Every servo motor rotor gets metal at both ends that can be drilled away for balancing, which takes 40,000 pieces a year. Each piece sits on a 22.03 mm steel shaft seat against the core's end; at the front, a shaft collar of 26 mm diameter stands 2.5 mm from that end. On the core's face, locking pegs up to 0.25 mm high lie between radii of 14.2 and 15.8 mm, and magnets of alternating poles, which may stand slightly proud, fill diameters from 37.6 to 43.6 mm. The stator's bore is 46 mm. The rotor turns at 3000 rpm and reaches about 100 °C.

Steel here would bridge the ends of neighbouring magnets and short their flux, so the ring is aluminium, 6061-T6, turned and parted from tube.

Aluminium grows more than the shaft. The bore is 21.98 mm, 0.05 mm tight when cold; at 100 °C it loses 22 x 11e-6 x 80 = 0.02 mm and still grips by 0.03 mm, without a key or glue.

The ring is 2.5 mm thick, to fill the space up to the collar. It touches the core only on a land of 27 mm diameter. Outside that, the face is relieved by 0.4 mm, so neither the pegs nor a proud magnet can hold it off its seat, and 2.1 mm is left to drill. The outside is 43 mm: well out, where a given hole corrects most, and 1.5 mm clear of the stator's bore all round. Small chamfers help it onto the shaft.

The part in build123d (millimetres):

```python
"""Balance ring."""

from build123d import *

CORE_SEAT_D = 22
RING_D, RING_T, RING_BORE_D = 43, 2.5, CORE_SEAT_D - 0.02  # still 0.03 tight at 100 C
RING_LAND_D, RING_RELIEF = 27, 0.4  # outside its land a ring clears the pegs and the magnets' ends


def half_section(points):
    """A closed section for revolving about Z, from (radius, z) or (radius, z, corner radius)."""
    with BuildSketch(Plane.XZ) as section:
        with BuildLine():
            Polyline(*[p[:2] for p in points], close=True)
        make_face()
        for r, z, radius in (p for p in points if len(p) == 3):
            fillet(section.vertices().sort_by_distance((r, z, 0))[0], radius)
    return section.sketch


def ring_section(inner_d, outer_d, z0, z1):
    return half_section([(inner_d / 2, z0), (outer_d / 2, z0), (outer_d / 2, z1), (inner_d / 2, z1)])


with BuildPart() as ring:
    revolve(ring_section(RING_BORE_D, RING_D, 0, RING_T), Axis.Z)
    chamfer(ring.edges().filter_by(GeomType.CIRCLE).group_by(Axis.Z)[-1] + ring.edges().filter_by(GeomType.CIRCLE).group_by(SortBy.RADIUS)[0], 0.3)
    revolve(half_section([(RING_LAND_D / 2, 0), (RING_D / 2, 0), (RING_D / 2, RING_RELIEF), (RING_LAND_D / 2 + RING_RELIEF, RING_RELIEF)]), Axis.Z, mode=Mode.SUBTRACT)

result = ring.part
```
